Under each shoe of our exoskeleton goes a heel holder; I need its base. Datum: the floor, and the middle of the base; the heel's own middle shifts with its width.

A 2 mm rubber tread goes underneath. Heels are 70 to 90 mm wide. Two jaws, 90 long, 14 high and 5 thick, grip the heel from both sides, centred 16 mm above the floor, with M5 threads 38 mm fore and aft of the middle. The inner jaw is fixed. The outer one slides on its two screws, and a central M5 clamp screw from outside pushes it with 600 N.

Outside, a 5 mm bracket with a foot 52 mm wide lies in the plane 56 mm from the middle. It has 5.5 mm holes 16 mm above the floor, at the middle (for the clamp screw) and 17 mm either side. It takes 150 N of floor load. 100 a year.

The base has to hold two jaws apart and lie flat under a heel, so it is a folded channel: one laser-cut blank and two bends. 5052-H32 folds at a 3 mm inside radius without cracking.

The floor is 100 mm long and the channel 106 mm wide inside. A 90 mm heel and two 5 mm jaws leave 6 mm for the clamp screw and nut. The outer wall stands 28 mm above the ground for the bracket; the inner one needs only the fixed jaw's screws and stops at 23 mm. The top corners are rounded to 8 mm.

The jaws bend each wall outward with 600 × 12.5 = 7,500 N mm; the floor load comes up under the heel and bends the outer fold the other way. The middle of a 70 mm heel lies 13 mm further in than the base's, which makes that 150 × 67.5 = 10,100. The fixed jaw spreads its push along the inner wall: across 100 mm of 3 mm sheet that is 50 MPa. The clamp screw's nut and the bracket load only the middle of the outer wall. Counting just the 52 mm of fold at the bracket, 7,500 and 10,100 N mm give 96 and 130 MPa, half and two thirds of the 193 MPa at which this sheet typically yields.

Sheet this thin holds few threads, so three 6.4 mm holes take self-clinching M5 nuts. The jaws' 5.5 mm holes are drilled through both walls after folding, which keeps them in line.

The part in build123d (millimetres):

```python
"""Heel plate: x points outward from the middle, y up from the floor, and z along the shoe."""

from collections import namedtuple
from build123d import *

CLEARANCE = {2.5: 2.9, 3: 3.4, 4: 4.5, 5: 5.5}
HEEL_BOLT_Z = 16
HEEL_L, HEEL_FLAT, HEEL_T, HEEL_BEND, HEEL_WALL, HEEL_LIP, TREAD_T = 100, 100, 3, 3, 20, 15, 2
HEEL_BOLTS, HEEL_GRIPS, HEEL_CORNER = (-17, 17), (-38, 38), 8
Strip = namedtuple("Strip", "start heading t runs")


def strip_section(strip):
    here, way = Vector(strip.start), Vector(1, 0).rotate(Axis.Z, strip.heading)
    with BuildSketch() as section:
        with BuildLine():
            Line(here, here + way.rotate(Axis.Z, 90) * strip.t)
            for straight, angle, radius in strip.runs:
                left = way.rotate(Axis.Z, 90)
                if straight:
                    for face in (here, here + left * strip.t):
                        Line(face, face + way * straight)
                    here += way * straight
                if angle:
                    centre = here + left * (radius + strip.t if angle > 0 else -radius)
                    for face in (here, here + left * strip.t):
                        ThreePointArc(*[centre + (face - centre).rotate(Axis.Z, angle * f) for f in (0, 0.5, 1)])
                    here, way = centre + (here - centre).rotate(Axis.Z, angle), way.rotate(Axis.Z, angle)
            Line(here, here + way.rotate(Axis.Z, 90) * strip.t)
        make_face()
    return section.sketch


def bent(strip, width, z=0):
    with BuildPart() as part:
        extrude(Pos(0, 0, z) * strip_section(strip), amount=width / 2, both=True)
    return part.part


HEEL_SIDE = HEEL_FLAT / 2 + HEEL_BEND + HEEL_T
HEEL = Strip((-HEEL_SIDE, TREAD_T + HEEL_T + HEEL_BEND + HEEL_LIP), -90, HEEL_T, [(HEEL_LIP, 90, HEEL_BEND), (HEEL_FLAT, 90, HEEL_BEND), (HEEL_WALL, 0, 0)])
HEEL_NUTS = [(HEEL_SIDE - HEEL_T, HEEL_BOLT_Z, z) for z in (0, *HEEL_BOLTS)]
LIP_HOLES, WALL_HOLES = [[(side * (HEEL_SIDE - HEEL_T), HEEL_BOLT_Z, z) for z in HEEL_GRIPS] for side in (-1, 1)]
CLINCH_HOLE = 6.4

with BuildPart() as plate:
    add(bent(HEEL, HEEL_L))
    fillet(plate.edges().filter_by(Axis.X).filter_by_position(Axis.Y, HEEL_LIP, 2 * HEEL_WALL).filter_by(lambda e: abs(e.center().Z) > 1), HEEL_CORNER)
    with Locations(*[Location(p, (0, 90, 0)) for p in HEEL_NUTS]):
        Hole(CLINCH_HOLE / 2, HEEL_T)
    with Locations(*[Location(p, (0, 90, 0)) for p in LIP_HOLES + WALL_HOLES]):
        Hole(CLEARANCE[5] / 2, HEEL_T)

result = plate.part
```
